- Leads a drone's boom onto the underside of the wing, so that a blind electrical connector meets straight.
- Measure from the bottom of the pin's hole in the boom, upward.
- Boom: printed nylon with a blind hole of 5.1 mm. Its top face is at 6.8 mm for the front pin and 12.7 mm for the rear one; one pin must serve both.
- Wing: a 6 mm hole in the skin, then a beech block from 14.5 to 26.5 mm with a 5.2 mm hole.
- The connector's contacts touch 6 mm before the boom is home. The pin must be guiding by then.
- Load: a push by hand, up to 30 N sideways at the tip.
- Joined and parted on every outing, outdoors.
- Four an aircraft, 800 a year.

The pin slides in wood on every outing and lies open to damp, so it is stainless steel. Drawn 5 mm bar is already the right size and smooth. It only has to be parted off, pointed and tumbled.

At 26.5 mm long it reaches from the bottom of its hole to the top of the beech block. The tip enters the block 12 mm before the boom is home. The last 4 mm taper from 5 to 1.5 mm, so the full diameter is in the block at 8 mm, 2 mm before the contacts touch.

The taper finds the hole even when the boom is held nearly 2 mm off line.

The front pin stands out furthest, 19.7 mm. A 30 N push at its tip gives 30 x 19.7 / 12.3 mm³ = 48 MPa, far below yield. The 0.1 mm of play in the boom's hole is filled with epoxy.

CAD program (build123d, mm):

```python
"""Guide pin. z = 0 lies 17 mm above the bottom of its hole in the boom."""

from build123d import *

PLAY = 0.1  # round tabs, tubes and inserts in their holes
FLOOR_Z = 128
GEAR_TOP = 106
GEAR_POST_D = 28
SPIGOT_D = 8
INSERT_SPIGOT = 4
GEAR_SPIGOT = 10
JOINER_D = 20
OUTER_SPAR_D = 12
SPAR_BUSH = 12
SCREW_SHANK, SCREW_KNOB, SCREW_CLIP_Z = (7, 60), (16, 8), -31  # the clip lets the wing screw float clear of the wing, and no further
BLOCK = (18, 18, 12)
BLOCK_Z = -1.5
BUSH_D = 11
BUSH_HEAD = 14
BUSH_TOP = 17.5
BUSH_FOOT = -9.5
GUIDE_D = 5
GUIDE_Z = (-17, 9.5)
BOOM_SPAR_D = 20
SPACER = 12
TUBE_D = 25
TUBE_BORE = 23
COUPLING_THREAD = 30
COUPLING_PILOT = 20
COUPLING_SHANK = 24
COLLAR_D = 34
FERRULE_FLANGE = 4
INSERT_D = 16
RING_GROOVE = 27.4
RING_Z = -10
GEAR_POST = FLOOR_Z - GEAR_TOP
BUSH_SEAT = BLOCK_Z + BLOCK[2] - BUSH_FOOT
BUSH_LENGTH = BUSH_TOP - BUSH_FOOT
KNOB_END = -SCREW_SHANK[1] - SCREW_KNOB[1]
PROFILES = {
    "Gear post": ([(GEAR_POST_D, 0), (GEAR_POST_D, GEAR_POST - 0.5), (GEAR_POST_D - 1, GEAR_POST)], [(SPIGOT_D, GEAR_POST), (SPIGOT_D, 0)]),
    "Gear nut": ([(18, -2), (18, 0), (SPIGOT_D - PLAY, 0), (SPIGOT_D - PLAY, GEAR_SPIGOT - 0.5), (SPIGOT_D - 1, GEAR_SPIGOT)], [(5, GEAR_SPIGOT), (5, -2)]),
    "Flanged insert": ([(14, -2), (14, 0), (SPIGOT_D - PLAY, 0), (SPIGOT_D - PLAY, INSERT_SPIGOT - 0.3), (SPIGOT_D - 0.6, INSERT_SPIGOT)], [(5, INSERT_SPIGOT), (5, -2)]),
    "Wing screw": ([(SCREW_KNOB[0] - 1, KNOB_END), (SCREW_KNOB[0], KNOB_END + 0.5), (SCREW_KNOB[0], -SCREW_SHANK[1] - 0.5), (SCREW_KNOB[0] - 1, -SCREW_SHANK[1]),
                    (SCREW_SHANK[0], -SCREW_SHANK[1]), (SCREW_SHANK[0], SCREW_CLIP_Z), (5, SCREW_CLIP_Z), (5, SCREW_CLIP_Z + 0.8), (SCREW_SHANK[0], SCREW_CLIP_Z + 0.8),  # DIN 6799 size 5
                    (SCREW_SHANK[0], 0), (3.8, 0), (3.8, 2), (5, 2), (5, 15.4), (3.8, 16)], [(0, 16), (0, KNOB_END)]),
    "Guide pin": ([(GUIDE_D, GUIDE_Z[0]), (GUIDE_D, GUIDE_Z[1] - 4), (1.5, GUIDE_Z[1])], [(0, GUIDE_Z[1]), (0, GUIDE_Z[0])]),
    "Spar spacer": ([(TUBE_BORE - PLAY, 0), (TUBE_BORE - PLAY, SPACER - 0.5), (TUBE_BORE - 1, SPACER)], [(BOOM_SPAR_D + PLAY, SPACER), (BOOM_SPAR_D + PLAY, 0)]),
    "Boom bush": ([(BUSH_HEAD - 1, -BUSH_LENGTH), (BUSH_HEAD, 0.5 - BUSH_LENGTH), (BUSH_HEAD, -BUSH_SEAT), (BUSH_D - PLAY, -BUSH_SEAT), (BUSH_D - PLAY, -0.5), (BUSH_D - 1, 0)],
                  [(5.3, 0), (5.3, -BUSH_LENGTH)]),
    "Spar bush": ([(JOINER_D, 0), (JOINER_D, SPAR_BUSH - 0.5), (JOINER_D - 1, SPAR_BUSH)], [(OUTER_SPAR_D + PLAY, SPAR_BUSH), (OUTER_SPAR_D + PLAY, 0)]),
    "Boom sleeve": ([(28, -20), (29, -19.5), (29, -6), (31, -5), (31, 0), (28.4, 0), (28.4, 19.5), (27.4, 20)], [(TUBE_D + PLAY, 20), (TUBE_D + PLAY, -20)]),
    "Tube ferrule": ([(TUBE_BORE - 1, -34), (TUBE_BORE - PLAY, -33.5), (TUBE_BORE - PLAY, -FERRULE_FLANGE), (28, -FERRULE_FLANGE), (28, 0),
                      (COUPLING_PILOT - 0.15, 0), (COUPLING_PILOT - 0.15, 4), (COUPLING_PILOT - 1, 19), (COUPLING_PILOT - 2, 20)],  # a short land and a taper: it goes home 1.5 degrees askew
                     [(INSERT_D, 20), (INSERT_D, -34)]),
    "Coupling body": ([(COUPLING_SHANK - 1, -75), (COUPLING_SHANK - 0.2, -74.5), (COUPLING_SHANK - 0.2, -40), (28, -40), (28, -15), (27.6, -15), (27.6, -12), (COUPLING_THREAD, -12),
                       (COUPLING_THREAD, -1), (COUPLING_THREAD - 2, 0)],
                      [(COUPLING_PILOT + 1, 0), (COUPLING_PILOT, -0.5), (COUPLING_PILOT, -21), (INSERT_D, -21), (INSERT_D, -32), (COUPLING_PILOT, -32), (COUPLING_PILOT, -75)]),
    "Collar nut": ([(28, -34), (29, -33.5), (29, -20), (COLLAR_D, -17.5), (COLLAR_D, 12), (COLLAR_D - 2, 13)],
                   [(COUPLING_THREAD + 0.4, 13), (COUPLING_THREAD, 12.8), (COUPLING_THREAD, 0), (COUPLING_THREAD + 0.4, 0), (COUPLING_THREAD + 0.4, -FERRULE_FLANGE),
                    (TUBE_D + 0.3, -FERRULE_FLANGE), (TUBE_D + 0.3, RING_Z + 1), (RING_GROOVE, RING_Z + 1), (RING_GROOVE, RING_Z - 1), (TUBE_D + 0.3, RING_Z - 1), (TUBE_D + 0.3, -34)]),
}


def revolved(*runs):
    """A round piece about Z from runs of (diameter, z)."""
    with BuildPart() as piece:
        with BuildSketch(Plane.XZ):
            Polygon(*[(d / 2, z) for run in runs for d, z in run], align=None)
        revolve(axis=Axis.Z)
    return piece.part


result = revolved(*PROFILES['Guide pin'])
```
